This piece closes the top of the left tail cone on an unmanned aircraft and makes the open lower half into a stiff tube. The cone has to carry about 35 N m at the front edge at 3 g.

Measure from the fuselage axis at the front edge. The lower half meets it at axis height. Its outside radius is 150 mm at the front, follows a 900 mm arc for 210 mm, then narrows at 13.5° to 44.7 mm at 545. A removable hatch butts against the front edge.

Frames support it at 0, 194 and 470, with radii of 148.4, 126.9 and 60.8 mm. A 78 mm motor bell ends at 537 and needs cooling air round it.

The tail's 22 mm spar enters at 171 aft, 95 inboard and 93 up, sloping 36° down and outward. Parallel to it, a cable plug needs a 20 mm passage at 216, 87 and 87. Outdoor use; 50 a year.

A closed round tube is the stiff shape here, so the top repeats the lower half's outline and is bonded to its frames. I vacuum form it in PC and trim it on the router; the half-cone lifts off its tool without undercuts. White paint keeps sunlight off the PC.

With a 1.4 mm wall, the two halves have a section modulus of about 98,000 mm³ at the front, where 35 N m would give under 0.4 MPa if both worked. But the top ends there at a removable hatch, so the lower half carries the bending alone: about 14,600 mm³ and 2.4 MPa. PC yields at about 60 MPa, so stress doesn't set the wall. At their aft edge the frames sit 0.15 mm inside it, which leaves room for glue. The taper widens that to about 0.9 mm at the front edge of the rearmost frame, so the glue must be one that fills gaps.

The spar hole is 23 mm and the cable hole 20 mm. Both are drilled along the 36° slope, because a 23 mm hole drilled square to the shell would leave the spar no play. The rear end stays open and clears the motor bell by about 6 mm, so cooling air leaves there. Front edge and rim each stop 0.09 mm short of their seam, and so do their neighbours: the gaps are 0.18 mm wide, and glue fills the one along the rim.

The model, in build123d:

```python
"""Cone top left. The origin lies on the fuselage axis, 1000 mm ahead of the front edge; x points outboard, y aft and z up."""

from functools import cache
from math import asin, atan2, cos, degrees, pi, radians, sin, sqrt, tan
from build123d import *

BOND = 0.15  # glue line under a skin
SEAM = 0.09  # each shell stops so far short of a seam
SLIP = 0.2  # play of a bonded tube in its hole
CLEAR = {3: 3.4, 4: 4.5, 5: 5.5, 6: 6.6, 8: 9}  # clearance holes, ISO 273 medium
FUSE_X, FUSE_Z, FUSE_R = 770, 665, 150
NOSE_Y, NOSE_L, SEAM_Y = -1095, 545, 118
SEAM_GAP = 2
CONE_Y, CONE_BLEND, CONE_ANGLE, END_Y = 1000, 900, 13.5, 1545
HULL_WALL = 1.4
FRAME_T = 3
MAIN_Y, MAIN_PITCH = 200, 130  # the pair of frames that carries wing and leg
LUG_YS = {"nose hatch": (95,), "saddle": (165, 350), "stack hatch": (440, 690, 940), "pod tub": (95, 330)}  # screws of the shells that come off
LUG_RISE = 12
NOSE_LIPS = {"Nose lip": (NOSE_Y, -952, -1000), "Bow lip": (-948, -732, -810), "Bay lip": (-728, -562, -645)}
HATCH_LIP_YS = (-476, -270, -65)
INLET_XS, INLET_YS, INLET_W, INLET_L = (56, 70, 84, 98), (200, 320), 8, 90  # air slots in the saddle, under the wing and ahead of the stack, too narrow for a finger
TAIL_INLET = (1430, 64, 60, 16)  # cools the pusher, and lets a ratchet reach its screws: place, width, length, radius
FILL_D = 38
FILL_ANGLE = 68
SOCKET_D = 12
BLEED_YS, BLEED_D = {"nose hatch": (-500, 0), "saddle": (290, 372), "stack hatch": (396, 960)}, 5  # holes in the crown that let leaked gas out
LIFT_YS = (-645, 915)
MOTOR_WINDOW = 156
TANK_L = 820
TANK_Y = -640
NECK_L = 20
REGULATOR_PORTS = 80
REGULATOR_TAP = 102
RELIEF_D = 10
STACK_Y = 545
PACK = (170, 236, 64)
COLLECTOR_T = 1
INSULATOR_T = 1
END_PLATE = (212, 80, 12)
PORT_X = 74
VALVE_TAP = 27
FAN_BORE = 134
PAD_BOSS = 28
LEG_BOLT_X = 40
SKIN = 1
WING_FOIL = ([(0.024, 55), (0.1, 32), (0.34, 14), (0.76, 0)], 9.5), ([(0.024, 50), (0.045, 20), (0.12, 5), (0.6, 0)], 2.5)  # 14% thick, 4% camber
ROOT_LE, ROOT_CHORD, TAPER_X, TIP_X, TIP_LE, TIP_CHORD = -32, 400, 1200, 2400, 8, 268
JOINT_X = 1700  # transport joint of the plug-in panels
END_RIB_T = 6
WING_WAY = (155, 12)
GLAND_D = 22
GLAND_Y = 190
ARMING_AT = (1640, 117)
LOCK_AT = (200, 7)
LOCK_BLOCK = (30, 24, 19)
FORK = 58
HANGER_T = 6
HANGER_L = 122
HANGER_YS = (45, 285)
HANGER_GUSSET_Y = 68
SADDLE_WINDOW_W, POD_WINDOW_W = 82, 64  # the frames' tongues pass these, under the pylon fairings
TAIL_FOIL = (([(0.024, 55), (0.09, 32), (0.24, 14), (0.4, 0)], 6),) * 2
KNEE = (122, 1116, 1160)
TAIL_SLOPE = 36
TAIL_TOP = 35
TAIL_ROOT = 655
TAIL_TOP_CHORD = 220
TAIL_ROOT_CHORD = 256
TAIL_SPAR_D = 22
TAIL_SPAR_Y = 55
TAIL_LEAD_Y = 100
TAIL_LEAD_D = 20
AILERON_XS = (1490, 2060)
AILERON_L = 320
ELEVON_XS = (197, 497)
ELEVON_L = 260
SHROUD_Y = -75.5
END_GAP = 1
SERVO_Y = -119.5
COVER = (126, 71)
COVER_CORNER = 6
COVER_GAP = 0.6
POD_R = 180
POD_NOSE_Y = -395
POD_NOSE_L = 445
POD_TAPER_Y = 400
POD_TAPER_R = 1130
POD_TAPER_ANGLE = 29
POD_LIPS = {"Pod nose lip": (POD_NOSE_Y, -250, -300), "Pod bow lip": (-249, 52, -100), "Pod taper lip": (398, 700, 560), "Pod tail lip": (701, 980, 820)}
KEY_Y = 378
RANGER_D = 24
RANGER_Y = 380
NECK_Y = TANK_Y + TANK_L + NECK_L
END_PLATE_Y = PACK[1] / 2 + COLLECTOR_T + INSULATOR_T  # inner face, from the stack's middle
VENT_Y = STACK_Y + END_PLATE_Y + END_PLATE[2] + VALVE_TAP
RELIEF_Y = NECK_Y + REGULATOR_PORTS
FILL_Y = NECK_Y + REGULATOR_TAP
FORE_END, AFT_START = SEAM_Y - SEAM_GAP / 2, SEAM_Y + SEAM_GAP / 2
HANGER_XS = (FORK / 2, FUSE_X - FORK / 2 - HANGER_T, FUSE_X + FORK / 2)  # inboard faces
BOLT_L = FORK + 2 * HANGER_T
TAIL = Pos(KNEE) * Rot(0, TAIL_SLOPE, 0)
TAIL_IN_FUSELAGE = Pos(-FUSE_X, 0, -FUSE_Z) * TAIL


def both(x, y):
    return [(x, y), (-x, y)]


def facing(at, way):
    """A place whose z points that way."""
    return Plane(at, z_dir=way).location


def spot(place, *point):
    return (place * Pos(*point)).position


def heading(place, *way):
    return spot(place, *way) - place.position


def polar(r, angle):
    return Vector(r * cos(radians(angle)), r * sin(radians(angle)))


def arc(centre, r, start, end):
    return Edge.make_three_point_arc(*(Vector(centre) + polar(r, a) for a in (start, (start + end) / 2, end)))


def between(one, other):
    """The face between two runs of edges, which lines close where their ends don't meet."""
    ends = [(one[0] @ 0, other[0] @ 0), (one[-1] @ 1, other[-1] @ 1)]
    return Face(Wire([*one, *other, *(Edge.make_line(a, b) for a, b in ends if (a - b).length > 1e-6)]))


def crossing(edges, start, end):
    """Where a run of edges meets a line."""
    return Wire(edges).distance_to_with_closest_points(Edge.make_line(start, end))[1]


def nose_line(r, tip, length, end, inset):
    """The shell's inner face is an ellipse, and the other lines run parallel to it."""
    a, b, out, turns = r - HULL_WALL, length - HULL_WALL, HULL_WALL - inset, [k * pi / 40 for k in range(21)]
    points = [Vector(a * sin(t), tip + length - b * cos(t)) + Vector(b * sin(t), -a * cos(t)).normalized() * out for t in turns]
    nose = Edge.make_spline(points, [Vector(a + out * b / a, 0), Vector(0, b + out * a / b)], parameters=turns, scale=False)
    return [nose, Edge.make_line(points[-1], (r - inset, end))]


def fore_line(inset, end=FORE_END):
    return nose_line(FUSE_R, NOSE_Y, NOSE_L, end, inset)


def mid_line(inset, start=AFT_START, end=CONE_Y):
    return [Edge.make_line((FUSE_R - inset, start), (FUSE_R - inset, end))]


def cone_line(inset, end=END_Y):
    blend = arc((FUSE_R - CONE_BLEND, CONE_Y), CONE_BLEND - inset, 0, CONE_ANGLE)
    start = blend @ 1
    run = Vector(-tan(radians(CONE_ANGLE)), 1) * (end - start.Y)
    return [blend, Edge.make_bezier(start, start + run / 2, start + run)]


def pod_line(inset):
    taper = arc((POD_R - POD_TAPER_R, POD_TAPER_Y), POD_TAPER_R - inset, 0, POD_TAPER_ANGLE)
    tip_r = (taper @ 1).X / cos(radians(POD_TAPER_ANGLE))
    return [*nose_line(POD_R, POD_NOSE_Y, POD_NOSE_L, POD_TAPER_Y, inset), taper, arc(taper @ 1 - polar(tip_r, POD_TAPER_ANGLE), tip_r, POD_TAPER_ANGLE, 90)]


def wall_of(line):
    return between(line(0), line(HULL_WALL))


def frame_r(y, t=FRAME_T):
    """Radius of a frame that is bonded into the fuselage at y."""
    inset, y = HULL_WALL + BOND, y + (t / 2 if y > 0 else -t / 2)
    if y < NOSE_Y + NOSE_L:
        return (FUSE_R - inset) * sqrt(1 - ((NOSE_Y + NOSE_L - y) / (NOSE_L - inset)) ** 2)
    run = min(max(y - CONE_Y, 0), (CONE_BLEND - inset) * sin(radians(CONE_ANGLE)))
    return FUSE_R - CONE_BLEND + sqrt((CONE_BLEND - inset) ** 2 - run**2) - max(y - CONE_Y - run, 0) * tan(radians(CONE_ANGLE))


UPPER = Axis((0, 0, 0), (0, -1, 0))


def foil_side(foil, side, le, chord, out=0.0, end=1.0):
    chain, slope = foil[side < 0]
    at, angle, edges = Vector(le, 0), 90, []
    for r, to in [*chain, (None, -slope)]:
        r = r * chord if r else ((le + chord - at.X) * tan(radians(slope)) - at.Y) / (1 / cos(radians(slope)) - 1)
        centre = at - polar(r, angle + 90)
        points = [centre + polar(r + out, a + 90) for a in (angle, (angle + to) / 2, to)]
        edges.append(Edge.make_three_point_arc(*(Vector(p.X, side * p.Y) for p in points)))
        at, angle = centre + polar(r, to + 90), to
    tail = (1 - end) * chord * tan(radians(slope)) + out / cos(radians(slope))
    return [*edges, Edge.make_line(edges[-1] @ 1, (le + end * chord, side * tail))]


def wing_at(x):
    """Aerofoil, leading edge and chord at a station of the wing."""
    f = max(x - TAPER_X, 0) / (TIP_X - TAPER_X)
    return WING_FOIL, ROOT_LE + f * (TIP_LE - ROOT_LE), ROOT_CHORD + f * (TIP_CHORD - ROOT_CHORD)


def tail_at(x):
    return TAIL_FOIL, 0, TAIL_TOP_CHORD + max(x - TAIL_TOP, 0) / (TAIL_ROOT - TAIL_TOP) * (TAIL_ROOT_CHORD - TAIL_TOP_CHORD)


def wing_top(y):
    """Height of the inner wing's upper face over its chord."""
    return crossing(foil_side(WING_FOIL, 1, ROOT_LE, ROOT_CHORD, SKIN), (y, 0), (y, ROOT_CHORD)).Y


def wing_floor(x, y):
    """A place on the inside of the lower skin's flat flank, z up."""
    foil, le, chord = wing_at(abs(x))
    return Pos(x, y, (y - le - chord) * tan(radians(foil[1][1]))) * Rot(foil[1][1], 0, 0)


def control_place(shape_at, x, hand=1):
    """The frame of a control surface whose middle is at station x, on the right or the left panel."""
    edge = [Vector(hand * s, sum(shape_at(s)[1:]), 0) for s in (x, x + 1)]
    along = (edge[1] - edge[0]) * hand
    flank = polar(1, shape_at(x)[0][1][1])
    return Plane(edge[0], x_dir=along, z_dir=along.cross(Vector(0, flank.X, flank.Y))).location


def plan_of(place, x, y, w, l, r):
    """A rounded window that lies in a control surface's frame, as seen from above."""
    along, centre = heading(place, 1, 0, 0), spot(place, x, y, 0)
    with BuildSketch() as window:
        with Locations(Pos(centre.X, centre.Y) * Rot(0, 0, degrees(atan2(along.Y, along.X)))):
            RectangleRounded(w, l, r)
    return window.face()


def plan(x, y, w, l=None, r=4):
    """A round or rounded window, as seen from above."""
    with BuildSketch() as window:
        with Locations((x, y)):
            if l:
                RectangleRounded(w, l, r)
            else:
                Circle(w / 2)
    return window.face()


def control_cuts(shape_at, xs, length, side):
    """The windows that control surfaces and their servo covers need in a skin."""
    places = [control_place(shape_at, x) for x in xs]
    windows = [plan_of(at, 0, SHROUD_Y + 45, length + 2 * END_GAP, 90, 2.5) for at in places]
    return windows + [plan_of(at, 0, SERVO_Y, *(size + 2 * COVER_GAP for size in COVER), COVER_CORNER + COVER_GAP) for at in places if side < 0]


@cache
def screw_places(line, y):
    """Where screws at y enter a round body square to its face, z outward: over the rim at +x and at -x, and under it at +x."""
    a, b = (crossing(line(0), (0, v), (2 * POD_R, v)) for v in (y - 0.5, y + 0.5))
    rise = degrees(asin(2 * LUG_RISE / (a.X + b.X)))
    return [Rot(0, turn, 0) * facing((a + b) / 2, (b.Y - a.Y, a.X - b.X, 0)) for turn in (-rise, 180 + rise, rise)]


SCREWED = {
    "nose hatch": (fore_line, [*(lip[2] for lip in NOSE_LIPS.values()), *HATCH_LIP_YS, *LUG_YS["nose hatch"]]),
    "saddle": (mid_line, LUG_YS["saddle"]),
    "stack hatch": (mid_line, LUG_YS["stack hatch"]),
    "pod tub": (pod_line, [*(lip[2] for lip in POD_LIPS.values()), *LUG_YS["pod tub"]]),
}


def hole_at(place, d):
    return place.position, heading(place, 0, 0, -1), d


def screw_holes(name, turned=Pos()):
    line, ys = SCREWED[name]
    return [hole_at(turned * at, CLEAR[4]) for y in ys for at in screw_places(line, y)[:2]]


def fill_place(side):
    """On the hull's belly, z outward and y along the fuselage."""
    return Pos(0, FILL_Y, 0) * Rot(0, side * (90 + FILL_ANGLE), 0) * Pos(0, 0, FUSE_R)


def belly_hole(r, x, y, d):
    return Vector(x, y, -sqrt(r * r - x * x)), Vector(0, 0, 1), d


def cone_hole(y, d):
    """Where a line down the tail's slope, so far behind its leading edge, enters the tail cone."""
    centre = spot(TAIL_IN_FUSELAGE.inverse(), 0, 0, 0)
    r = frame_r(KNEE[1] + y, 0) + HULL_WALL
    return spot(TAIL_IN_FUSELAGE, centre.X - sqrt(r * r - centre.Z**2), y, 0), heading(TAIL_IN_FUSELAGE, 1, 0, 0), d


HOLE_REACH = 9  # a hole through a shell runs so far to each side of its face


@cache
def cuts(name):
    """The routed windows and the drilled holes (place, way, diameter) of each formed shell."""
    if name == "nose hull":
        return [plan(0, LIFT_YS[0], MOTOR_WINDOW)], []
    if name == "rear hull":
        holes = [belly_hole(FUSE_R, -PORT_X, VENT_Y, 7), belly_hole(FUSE_R, 0, RELIEF_Y, RELIEF_D + 0.5), *(hole_at(fill_place(s), FILL_D) for s in (1, -1))]
        return [plan(0, LIFT_YS[1], MOTOR_WINDOW), plan(0, STACK_Y, FAN_BORE), plan(0, *TAIL_INLET), *(plan(x, y, PAD_BOSS + 2) for x, y in both(LEG_BOLT_X, MAIN_Y))], holes
    if name in BLEED_YS:
        holes = screw_holes(name) + [(Vector(0, y, FUSE_R), Vector(0, 0, -1), BLEED_D) for y in BLEED_YS[name]]
        slots = [plan(s * x, y, INLET_W, INLET_L, 3.5) for y in INLET_YS for x in INLET_XS for s in (1, -1)]
        return [plan(0, MAIN_Y - 10, SADDLE_WINDOW_W, MAIN_PITCH + 42), *slots] if name == "saddle" else [], holes
    if name == "cone top":
        return [], [cone_hole(TAIL_SPAR_Y, TAIL_SPAR_D + 1), cone_hole(TAIL_LEAD_Y, TAIL_LEAD_D)]
    if name == "pod top":
        return [plan(0, MAIN_Y, POD_WINDOW_W, MAIN_PITCH + 22)], [(Vector(0, KEY_Y, POD_R), Vector(0, 0, -1), SOCKET_D + SLIP)]
    if name == "pod tub":
        return [], [*screw_holes(name, Rot(0, 180, 0)), belly_hole(POD_R, 0, RANGER_Y, RANGER_D + SLIP)]
    if name == "upper wing":
        windows = control_cuts(wing_at, AILERON_XS[:1], AILERON_L, 1)
        return [*windows, plan(17, WING_WAY[0], 14)], [(Vector((FORK + HANGER_T) / 2, y, wing_top(y)), Vector(0, 0, -1), CLEAR[3]) for y in HANGER_YS]
    if name == "lower wing":
        windows = control_cuts(wing_at, AILERON_XS[:1], AILERON_L, -1)
        front, back = HANGER_GUSSET_Y - 2, MAIN_Y + HANGER_L / 2 + 4
        slots = [plan(x + HANGER_T / 2, (front + back) / 2, HANGER_T + 1, back - front, 2.5) for x in HANGER_XS]  # the glue that holds the hangers seals them
        holes = [((JOINT_X - END_RIB_T - LOCK_BLOCK[0] / 2, LOCK_AT[0]), 10), ((FUSE_X, GLAND_Y), GLAND_D), (ARMING_AT, SOCKET_D + SLIP)]
        return [*windows, plan(0, MAIN_Y, BOLT_L + 2, HANGER_L + 8, 3), *slots], [hole_at(wing_floor(*at) * Rot(180, 0, 0), d) for at, d in holes]
    side = 1 if name.startswith("upper") else -1
    if name.endswith("panel"):
        return control_cuts(wing_at, AILERON_XS[1:], AILERON_L, side), []
    return control_cuts(tail_at, ELEVON_XS, ELEVON_L, side), []


def trimmed(blank, name, seams):
    windows, holes = cuts(name)
    with BuildPart() as shell:
        add(blank)
        for seam in [Plane.XY, *seams]:
            with Locations(seam):
                Box(3 * TIP_X, 3 * TIP_X, 2 * SEAM, mode=Mode.SUBTRACT)
        for window in windows:
            extrude(window, amount=2 * POD_R, both=True, mode=Mode.SUBTRACT)
        for at, way, d in holes:
            with Locations(facing(at, way)):
                Cylinder(d / 2, 2 * HOLE_REACH, mode=Mode.SUBTRACT)
    return shell.part


def half_shell(line, half, name, *seams):
    with BuildPart() as shell:
        revolve(wall_of(line), half, 180)
    return trimmed(shell.part, name, [Plane.XZ.offset(-y) for y in seams])


@cache
def make_cone_top():
    return half_shell(cone_line, UPPER, "cone top", CONE_Y)


result = make_cone_top()
```
